Design the link between a crank and the arm that steers a toy's wheels.

The datum is the crank pin's axis, with z = 0 on the shelf that the link slides over. Both pins are acetal, 2.6 mm across, and 8.8 mm apart. The crank's underside passes at z = 1.8. The arm's pin stands 6 mm from the steering axis, round which a fixed boss of 6.8 mm diameter comes down to z = 0.5.

The link moves 1.4 times a second in a greased, enclosed space. It carries 8.3 N, push and pull, when the crank stands square to it; allow 25 N near the ends of the stroke if the wheels are held. No clips: shelf and crank should keep it in place. Its faces must be free of anything that stands proud. We build 300,000 toys a year, with one link in each.

PA6 is chosen because both pins are acetal, and the unlike pair wears less. The link is flat, so it moulds in a simple two-part tool.

It is 1.6 mm thick in a 1.8 mm space. Shelf and crank hold it level and on its pins, with 0.2 mm of play.

The eyes are 4.6 mm across. At the arm's pin that leaves 6 - 2.3 - 3.4 = 0.3 mm to the fixed boss, so a larger eye would soon rub. The bores are 2.8 mm, for 0.2 mm of running play, and have lead-ins on both faces, so either side may go up.

Beside a bore about 2.8 mm² of section is left. At 25 N it sees 9 MPa. The shank between the eyes is 2.4 mm wide and has more section than that.

The gate is on the tip of one eye, because the crank sweeps one face and the shelf rubs the other.

The model, in CadQuery:

```python
"""Steering rod."""

import cadquery as cq

LEAD_IN = 0.25
ROD_L = 8.8
ROD_PIN = 2.6
ROD_EYE = 4.6
ROD_W = 2.4
ROD_T = 1.6


def bore(size, low, high):
    """A bore along z with a lead-in at both ends."""
    r = size / 2
    corners = [(0, low), (r + LEAD_IN, low), (r, low + LEAD_IN), (r, high - LEAD_IN), (r + LEAD_IN, high), (0, high)]
    return cq.Workplane("XZ").polyline(corners).close().revolve(360, (0, 0), (0, 1))


eyes = cq.Workplane("XY").pushPoints([(0, 0), (ROD_L, 0)]).circle(ROD_EYE / 2).extrude(ROD_T)
rod = cq.Workplane("XY").center(ROD_L / 2, 0).rect(ROD_L, ROD_W).extrude(ROD_T).union(eyes)
for x in (0, ROD_L):
    rod = rod.cut(bore(ROD_PIN + 0.2, 0, ROD_T).translate((x, 0, 0)))

result = rod
```
